Our kit's card box closes with magnets, and children must not be able to pick them out. Please design the covering; 4,000 a year, one for each face of the flap and of the tray wall it closes against.

Measure y from the outside of the lid, x from the middle. Both cards are 1.5 thick. The magnets are 10 across and as thick as the card, in through holes at x ±110, y 28. The flap is flat from y 3, where its fold ends, to its edge at y 50. The tray wall is flat from y 3 to 57.5. Inside the tray, corner tapes reach in to x ±167. Flap and wall may end up 1 mm apart at most, and the magnets should still pull well.

Two of these lie between each pair of magnets, so thickness costs pull. I use card 0.3 thick: the magnets end up 0.6 apart, within the 1 mm allowed.

One rectangle can serve all four faces if it respects the tightest limit on each side. Between the corner tapes there is 334 mm, so I make it 330 long, 2 clear at each end. Across, it runs from y 4 to y 50. That keeps it 1 mm off the lid's fold and brings it flush with the flap's edge, so it is 46 wide.

It is glued over its whole area and not as a patch over each magnet. A child then finds no small edge to lift near a magnet, and the face looks even. A plain die-cut blank has no left or right, so it can't be laid the wrong way round.

The model, in FreeCAD:

```python
"""Box liner."""

import FreeCAD as App
import Part
from FreeCAD import Vector

FLAP = 50.0
LINER_L, LINER_T, LINER_Y = 330.0, 0.3, (4.0, FLAP)  # laminated over both faces of the magnets


def block(x, y, z):
    """A box between pairs of coordinates."""
    return Part.makeBox(max(x) - min(x), max(y) - min(y), max(z) - min(z),
                        Vector(min(x), min(y), min(z)))


def about(size, middle=0.0):
    return middle - size / 2, middle + size / 2


liner = block(about(LINER_L), LINER_Y, (0, LINER_T))

result = liner
Part.show(result)
```
